The tool flange of a robot wrist turns in a thin crossed roller bearing, 70 x 86 x 8 mm, and this housing holds that bearing against the wrist body's flat front face. Distances count forward from that face. The tool flange has a 75 mm seal track, and its 75 x 85 x 5 mm lip seal must end at 16 mm; the tool's own face is at 26 mm. Behind the joint is a greased or oiled gear room with a 20 mm pinion pocket, 46.5 mm to one side of the axis, which must stay tight as well. The body's face is 108 mm square with cut corners and reaches 63 mm out beside the pinion; it offers eight M4 threads and two 4 mm dowels round the bearing. Peak tilt on the bearing is 50 N m. Sixty a year.

The housing has to clamp a bearing and seal a joint on the same face, and the two would fight over the gap. I let the faces meet metal to metal. The bearing's seat is 8.3 mm deep, and a shim, chosen 0.02 mm thicker than the space left, does the clamping.

One O-ring in a 2 mm wide, 1.15 mm deep groove runs round both bearing and pinion pocket, so the screws stay outside the wet side. From the front, an 85 mm seat takes the lip seal; a lip of 80 mm bore separates it from the bearing.

The piece is 16 mm of 6061-T6 plate with the body's outline. Bearing seat, groove and dowel holes are cut in one set-up, because they set the gear centres; the seal's seat follows from the other side. Eight M4 screws share the tilt at about 240 N each at most, with heads sunk 5 mm.

CAD program (CadQuery, mm):

```python
"""Flange housing. It closes on the wrist body, metal to metal round its O-ring; a shim, chosen 0.02 thick over its gap, clamps the bearing.

x runs forward along the flange's axis from the wrist's bend axis, so the wrist body's face is at x = 74; the pinion lies toward -y."""

import math
import cadquery as cq

CLEARANCE = {4: 4.5}
COUNTERBORE = {4: 8}
LEAD = 0.5  # lead-in chamfer of seats and shaft ends
SHIM = 0.3  # the middle one of a set of ground shims
DOWEL_D, DOWEL_L = 4, 12
DOWEL_SLIP = 0.03  # a stock oversize reamer, for the holes of a piece that slips onto two pins, or onto a pin and a pilot
CORD_ROOM = 1.15


def sin(angle):
    return math.sin(math.radians(angle))


def cos(angle):
    return math.cos(math.radians(angle))


def on_circle(diameter, angle):
    """A point (y, z) on a bolt circle, its angle counted from +y toward +z."""
    return diameter / 2 * cos(angle), diameter / 2 * sin(angle)


def turned(profile, y=0, z=0):
    """A profile of (x, diameter) revolved about the line along x through (y, z)."""
    points = [(x, diameter / 2) for x, diameter in profile]
    return cq.Workplane("XY", origin=(0, y, z)).polyline(points).close().revolve(360, (0, 0, 0), (1, 0, 0))


J6_BEARING_OUTSIDE, J6_BEARING_WIDTH = 86, 8
TIGHT_SEAT = round(J6_BEARING_OUTSIDE - 0.01, 2)  # the N7 bore that an outer ring is pressed into
TOOL_SEAL = (75, 85, 5)
J6_GEAR_TEETH, J6_PINION_TEETH = 76, 17  # module 1
J6_SHAFT_Y = -(J6_GEAR_TEETH + J6_PINION_TEETH) / 2
RING_FACE = 74
HOUSING_FACE = 90
RING_HALF = 54
RING_OUT = -63
RING_OUTLINE = [(RING_HALF, -RING_HALF), (RING_HALF, RING_HALF), (-34, RING_HALF), (RING_OUT, 25), (RING_OUT, -25), (-34, -RING_HALF)]
CORD_WAY, GROOVE_W = (46, 13.25), 2  # radii of the housing's O-ring round the bearing and round the pinion's pocket, and the width of a face groove
HOUSING_DOWELS = [on_circle(102, angle) for angle in (-45, 135)]  # they hold the centres of the flange's gears
HOUSING_GRIP = 11
HOUSING_SCREW = 4
HOUSING_SCREWS = [on_circle(114 if k in (3, 4) else 105, 22.5 + 45 * k) for k in range(8)]  # two stand out, beside the pinion


def cord_way(wider=0):
    """The line of the housing's O-ring, about the flange's axis: two arcs and their tangents."""
    large, small = (radius + wider for radius in CORD_WAY)
    angle = math.degrees(math.acos((large - small) / -J6_SHAFT_Y))
    (a, b), (c, d) = ([(y - radius * cos(angle), side * radius * sin(angle)) for side in (-1, 1)] for y, radius in ((0, large), (J6_SHAFT_Y, small)))
    return (
        cq.Workplane("YZ", origin=(RING_FACE, 0, 0))
        .moveTo(*a)
        .threePointArc((large, 0), b)
        .lineTo(*d)
        .threePointArc((J6_SHAFT_Y - small, 0), c)
        .close()
    )


housing = (
    cq.Workplane("YZ", origin=(RING_FACE, 0, 0))
    .polyline(RING_OUTLINE)
    .close()
    .extrude(HOUSING_FACE - RING_FACE)
    .edges("|X and >Y")
    .chamfer(28)
    .edges("|X")
    .filter(lambda e: e.Center().y < 0)
    .fillet(10)
)

# the bearing's seat, the opening and the seal's seat
bearing_floor = RING_FACE + J6_BEARING_WIDTH + SHIM
seal_floor = HOUSING_FACE - TOOL_SEAL[2]
housing = housing.cut(
    turned(
        [
            (RING_FACE, 0),
            (RING_FACE, TIGHT_SEAT + 2 * LEAD),
            (RING_FACE + LEAD, TIGHT_SEAT),
            (bearing_floor, TIGHT_SEAT),
            (bearing_floor, J6_BEARING_OUTSIDE - 6),
            (seal_floor, J6_BEARING_OUTSIDE - 6),
            (seal_floor, TOOL_SEAL[1]),
            (HOUSING_FACE - LEAD, TOOL_SEAL[1]),
            (HOUSING_FACE, TOOL_SEAL[1] + 2 * LEAD),
            (HOUSING_FACE, 0),
        ]
    )
)

groove = cord_way(GROOVE_W / 2).extrude(CORD_ROOM).cut(cord_way(-GROOVE_W / 2).extrude(CORD_ROOM))
housing = housing.cut(groove)

housing = (
    housing.copyWorkplane(cq.Workplane("YZ", origin=(HOUSING_FACE, 0, 0)))
    .pushPoints(HOUSING_SCREWS)
    .cboreHole(CLEARANCE[HOUSING_SCREW], COUNTERBORE[HOUSING_SCREW], HOUSING_FACE - RING_FACE - HOUSING_GRIP)
)

dowel_hole = DOWEL_D + DOWEL_SLIP
dowel_end = RING_FACE + DOWEL_L / 2 + 1.5
for y, z in HOUSING_DOWELS:
    housing = housing.cut(
        turned([(RING_FACE, 0), (RING_FACE, dowel_hole), (dowel_end, dowel_hole), (dowel_end + 0.182 * DOWEL_D, 0)], y, z)
    )

# Two of these line up across each joint at its zero. They find the motor's turn, and its encoder the rest
zero_mark = turned(
    [(HOUSING_FACE + 0.5, 0), (HOUSING_FACE + 0.5, 2), (HOUSING_FACE - 1, 2), (HOUSING_FACE - 1.36, 0)],
    -TOOL_SEAL[1] / 2 - 4,
)
housing = housing.cut(zero_mark)

result = housing
```
